A robot's shoulder is built as a stack at the bench, then lowered between two fixed cheeks 250 mm apart and tied by a 25.2 mm axle pushed through. Design the part that carries the stack. Measured from the left cheek's inner face, the stack of 35 mm bore bearings, spacers and thin sealing discs starts at 34.7 mm and ends at the right cheek, which must press on the stack itself. Near the left cheek a turning ring of 54 mm bore surrounds the part. At worst the loads on the stack bend it with about 480 N m, 50 mm from the right cheek. The part doesn't turn, and 50 a year are needed.

A tube answers all of this: the stack slides over it and the axle passes through. It is C45, turned from tube and ground to 34.98 mm, so that 35 mm rings slide on by hand without rocking. The 25.4 mm bore leaves 0.1 mm all round the axle for an easy push through both cheeks.

A collar of 41 mm fills the first 34.7 mm. It takes the clamping force from the left cheek, gives the first bearing ring a shoulder 3 mm high, and clears the turning ring by 6.5 mm all round. A grinding wheel can't leave a sharp corner between collar and seat: its radius would hold the first sealing disc, with only 0.035 mm of play all round, off the collar. So a relief groove 2 mm wide and 0.2 mm deep is turned into the seat against the collar. The groove's own corner radius is 0.2 mm at most, so that it stays below the seat. Over the groove the disc can sit about 0.2 mm off centre, which its gap of 0.5 mm to the turning ring allows. The tube is 249.5 mm long, so it stops 0.5 mm short of the right cheek and the stack gets the whole clamping force.

The 480 N m puts about 158 MPa into the tube with its 4.8 mm wall, even if the axle takes none of the bending. The groove lies near the other cheek, away from this peak; even the whole 480 N m would put a nominal 167 MPa into its 4.6 mm wall.

The part in CadQuery (millimetres):

```python
"""Quill. Z runs from the left cheek to the right one, from midway between them: their inner faces are at z = -125 and z = 125."""

import cadquery as cq

NILOS = (35.05, 53, 0.3)  # the steel sealing disc of a 32907
GAP = 125
AXLE_BORE = 25.4
QUILL_D = 35
LEFT_EAR_OUT = 90
GROOVE_WIDTH, GROOVE_DEPTH = 2, 0.2  # the grinding wheel's relief, in the seat against the collar; corner radius 0.2 at most
COLLAR_D = 41
COLLAR_END = -LEFT_EAR_OUT - NILOS[2]
SEAT_D = QUILL_D - 0.02
EDGE = 1

result = (
    cq.Workplane("XY", origin=(0, 0, -GAP))
    # collar
    .circle(COLLAR_D / 2)
    .extrude(COLLAR_END + GAP)
    .faces(">Z").edges().chamfer(EDGE)
    # relief groove
    .faces(">Z").workplane()
    .circle(SEAT_D / 2 - GROOVE_DEPTH)
    .extrude(GROOVE_WIDTH)
    # seat, its edge at the groove broken by 0.4 of the groove's depth
    .faces(">Z").workplane()
    .circle(SEAT_D / 2)
    .extrude(GAP - 0.5 - COLLAR_END - GROOVE_WIDTH)
    .edges(cq.selectors.RadiusNthSelector(1)).edges("<Z")
    .chamfer(0.4 * GROOVE_DEPTH)
    # axle bore
    .faces(">Z").workplane()
    .hole(AXLE_BORE)
    .faces("<Z or >Z").edges().chamfer(EDGE)
)
```
